Two of this part, taken at random, close face to face to form the magnetic loop of a 100 kHz transformer, and 10 million are needed a year at commodity cost. Measured from the joint plane and the bobbin's axis, the bobbin has a 7.7 mm square bore, ends 8.6 mm from the plane, and has flanges reaching 8.65 mm to either side; flux passes through the bore and returns outside both flanges. A clip presses with 20 N on the outer face, which must lie 12.3 to 12.8 mm from the joint plane, and the assembly nest takes 24.4 to 25.7 mm across the flanges' direction and 6.9 to 7.5 mm in thickness. Peak flux is 4.5 microwebers, doubling at start-up, at up to 100 °C. The closed pair must reach 1,400 nH per turn squared, and edges must not cut tape.

Inductance at 100 kHz calls for manganese-zinc ferrite, here of permeability 2,500. I shape it as an E: a 7.2 mm square centre leg fills the bore with room for firing scatter, and two 3.575 mm outer legs each return half the flux. At start-up the centre leg sees 9 / 51.8 = 0.17 T, well below saturation near 0.39 T at 100 °C.

The outer legs stand 17.9 mm apart and the slots are 8.95 mm deep, so both clear the bobbin. A 3.7 mm back brings the height to 12.65 mm.

The part is dry-pressed lying flat, at one thickness, then fired. Slot roots have 0.3 mm radii against cracks. Leg ends have 0.2 mm chamfers, and the pressed faces have shallow bevels ending in a 0.1 mm land that spares the punch a feather edge.

A few micrometres of gap cost much inductance, so all three leg ends are ground in one pass to one plane and left uncoated.

CAD program (OpenSCAD, mm):

```openscad
// Core half. An E that lies flat as it is pressed, its back on y = 0 and its legs toward +y.

$fn = 96;

LENGTH = 25.05;  // A, 24.4 to 25.7
HEIGHT = 12.65;  // B, 12.3 to 12.8: from the back to the ground leg ends
THICKNESS = 7.2;  // C, 6.9 to 7.5: passes the bore of an EF25 bobbin
SLOT_DEPTH = 8.95;  // D, 8.7 to 9.2: two of them take the length of an EF25 bobbin
SPAN = 17.9;  // E, 17.5 to 18.3: clears the flanges of an EF25 bobbin
CENTRE_LEG = 7.2;  // F, 7.0 to 7.5: passes the bore of an EF25 bobbin
CORNER_R = 0.3;  // slot roots and corners of the back, against cracks
CHAMFER = 0.2;  // corners of the leg ends, against chips
BEVEL_DEPTH = 0.1;  // round both pressed faces, against chips
BEVEL_ANGLE = 30;  // to the pressed face
LAND = 0.1;  // a flat between bevel and side, so that the punches have no feather edge
BACK = HEIGHT - SLOT_DEPTH;
FACE_INSET = LAND + BEVEL_DEPTH / tan(BEVEL_ANGLE);  // from the side to the pressed face

function arc(centre, r, from, to) =
    let (steps = $fn / 4)
    [for (i = [0 : steps])
        let (a = from + (to - from) * i / steps)
        centre + r * [cos(a), sin(a)]];

// Right half of the E, counterclockwise from the back, with all sides moved inward by inset
function half_outline(inset) =
    let (
        end = HEIGHT - inset,
        cut = CHAMFER + inset * (sqrt(2) - 1),  // from the leg's full size to the chamfer's corner
        root_y = BACK + CORNER_R
    )
    concat(
        arc([LENGTH / 2 - CORNER_R, CORNER_R], CORNER_R - inset, -90, 0),
        // outer leg
        [
            [LENGTH / 2 - inset, HEIGHT - cut],
            [LENGTH / 2 - cut, end],
            [SPAN / 2 + cut, end],
            [SPAN / 2 + inset, HEIGHT - cut]
        ],
        // slot roots
        arc([SPAN / 2 - CORNER_R, root_y], CORNER_R + inset, 0, -90),
        arc([CENTRE_LEG / 2 + CORNER_R, root_y], CORNER_R + inset, -90, -180),
        // centre leg
        [
            [CENTRE_LEG / 2 - inset, HEIGHT - cut],
            [CENTRE_LEG / 2 - cut, end]
        ]
    );

function outline(inset) =
    let (right = half_outline(inset))
    concat(right, [for (i = [len(right) - 1 : -1 : 0]) [-right[i][0], right[i][1]]]);

// Skin over a stack of outlines, each given as [z, inset], from the bottom up
module stack(levels) {
    n = len(outline(0));
    top = (len(levels) - 1) * n;
    points = [for (level = levels) for (p = outline(level[1])) [p[0], p[1], level[0]]];
    sides = [
        for (k = [0 : len(levels) - 2]) for (i = [0 : n - 1])
            let (j = (i + 1) % n)
            [k * n + i, (k + 1) * n + i, (k + 1) * n + j, k * n + j]
    ];
    polyhedron(
        points = points,
        faces = concat(
            [[for (i = [0 : n - 1]) i]],
            sides,
            [[for (i = [n - 1 : -1 : 0]) top + i]]
        ),
        convexity = 6
    );
}

stack([
    [0, FACE_INSET],
    [BEVEL_DEPTH, LAND],
    [BEVEL_DEPTH, 0],
    [THICKNESS - BEVEL_DEPTH, 0],
    [THICKNESS - BEVEL_DEPTH, LAND],  // the pressed face rises inside the land
    [THICKNESS, FACE_INSET]
]);
```
